Please design the lower of two bars that join the rims of a metal spectacle frame over the nose. The rims are wire, 2 mm deep front to back. Taking the middle of the front at hinge level as datum, their outer faces stand 13.9 mm apart at 2.8 mm up. There they lean 7° from upright, wider apart toward the top, and curve outward at 14 mm radius. Seen from above, each is also turned 10° from straight fore and aft, wider apart toward the back.

The temples try to open the front about a vertical axis. This bar's share is 92 N·mm in wear and 184 N·mm when the glasses are pulled off carelessly. An optician may need to bend it back. It meets sweat and rain. Quantity: 60,000 a year.

In the arch the moment acts across the bar's depth, so depth matters most there. Flat wire 2 mm deep, matching the rims, and 1.5 mm thick has a section modulus of 1.5 × 2² / 6 = 1 mm³. The arch sees 92 MPa in wear, against 205 MPa yield for soft 304 stainless. The careless pull gives 184 MPa, which the arch bears without a set.

At the bends into the feet the same moment twists the wire, and there thickness counts. Wire 1.2 mm thick would do for the arch in wear, but its torsion modulus is only 0.236 × 2 × 1.2² = 0.68 mm³, so wear would give 135 MPa of shear, against 0.577 × 205 = 118 MPa at yield. That is 14% over, and a careless pull would twist the bends badly. Cold bending hardens the wire, but the heat of brazing may soften it again, so I do not count on that. The wire is therefore 1.5 mm thick. That gives 0.224 × 2 × 1.5² = 1.01 mm³ and 91 MPa in wear. A careless pull gives 182 MPa, so the bends then take a set; I accept that because soft wire can be bent back.

Both ends turn down into feet that are brazed along the rims' outer faces. A foot is flat and the rim is curved, so its flat part is kept to about 1.9 mm; the gap then stays within about 0.06 mm, which braze fills. The bends have a 1.05 mm inside radius, 0.7 of the thickness, which soft 304 takes without cracking, and can be made in a small press. Between them the bar rises in a shallow arch of 20 mm radius.

The part in CadQuery (millimetres):

```python
"""Bridge."""

import math

import cadquery as cq

BASE_R, POLE_X = 130, 29  # the rims lie on a base 4 sphere, which comes furthest forward before the pupil
RIM_X, RIM_FLAT = 62, 3  # outer side of the rim, and its straight there, where it is split to take the lens
SPLIT_Z = -0.3
RIM_ARCS = [(13, 75), (72, 28), (14, 100), (49, 41)]  # (radius, sweep), over the top and down the nose
BRIDGE_THICK, BRIDGE_DEPTH, BRIDGE_ON_RIM = 1.5, 2, 70.5  # the thickness bears the twist at the bends into the feet
BRIDGE_TOE, BRIDGE_HEEL, BRIDGE_LIFT, BRIDGE_BEND, BRIDGE_ARCH = 1, 2.6, 2, 1.8, 20
BOND = 0.05
BALL = cq.Vector(POLE_X, BASE_R, 0)


def rounded_path(points, radii):
    edges, start = [], points[0]
    for before, corner, after, radius in zip(points, points[1:], points[2:], radii):
        back, ahead = (before - corner).normalized(), (after - corner).normalized()
        half = back.getAngle(ahead) / 2
        reach = radius / math.tan(half)
        first, last = corner + back * reach, corner + ahead * reach
        middle = corner + (back + ahead).normalized() * (radius / math.sin(half) - radius)
        edges += [cq.Edge.makeLine(start, first), cq.Edge.makeThreePointArc(first, middle, last)]
        start = last
    edges.append(cq.Edge.makeLine(start, points[-1]))
    return cq.Wire.assembleEdges(edges)


def domed(x, z):
    """A flat point laid on the base sphere, toward its far pole: arcs stay arcs, and tangent to each other."""
    far = BALL + cq.Vector(0, BASE_R, 0)
    ray = cq.Vector(x, 0, z) - far
    return far + ray * (2 * BASE_R / ray.Length) ** 2


def rim_path():
    """The rim's outer face, from the split over the top and down the nose."""
    x, z, heading = RIM_X, RIM_FLAT / 2, math.radians(90)
    edges = [cq.Edge.makeThreePointArc(domed(x, SPLIT_Z), domed(x, (SPLIT_Z + z) / 2), domed(x, z))]
    for radius, sweep in RIM_ARCS:
        cx, cz = x - radius * math.sin(heading), z + radius * math.cos(heading)
        turns = [heading + math.radians(sweep) * part for part in (0, 0.5, 1)]
        arc = [(cx + radius * math.sin(turn), cz - radius * math.cos(turn)) for turn in turns]
        edges.append(cq.Edge.makeThreePointArc(*(domed(*point) for point in arc)))
        (x, z), heading = arc[-1], turns[-1]
    return cq.Wire.assembleEdges(edges)


def on_rim(along):
    """A place on the rim's outer face, so far from the split: x outward, y to the back, z along the wire."""
    path = rim_path()
    point, ahead = path.positionAt(along / path.Length()), path.tangentAt(along / path.Length())
    return cq.Plane(point, (BALL - point).cross(ahead), ahead)


# Each foot lies along its rim, flat on the outer face.
rim = on_rim(BRIDGE_ON_RIM)
out = BRIDGE_THICK / 2 + BOND / 2
toe = rim.toWorldCoords((out, 0, BRIDGE_TOE))
heel = rim.toWorldCoords((out, 0, -BRIDGE_HEEL))
lift = math.radians(BRIDGE_LIFT)
rise = rim.xDir * math.cos(lift) - rim.zDir * math.sin(lift)
top = heel + rise * (-heel.x / rise.x)
path = rounded_path(
    [toe, heel, top, *(cq.Vector(-p.x, p.y, p.z) for p in (heel, toe))],
    [BRIDGE_BEND, BRIDGE_ARCH, BRIDGE_BEND],
)

result = (
    cq.Workplane(cq.Plane(toe, rim.xDir, heel - toe))
    .rect(BRIDGE_THICK, BRIDGE_DEPTH)
    .sweep(path, transition="transformed")
)
```
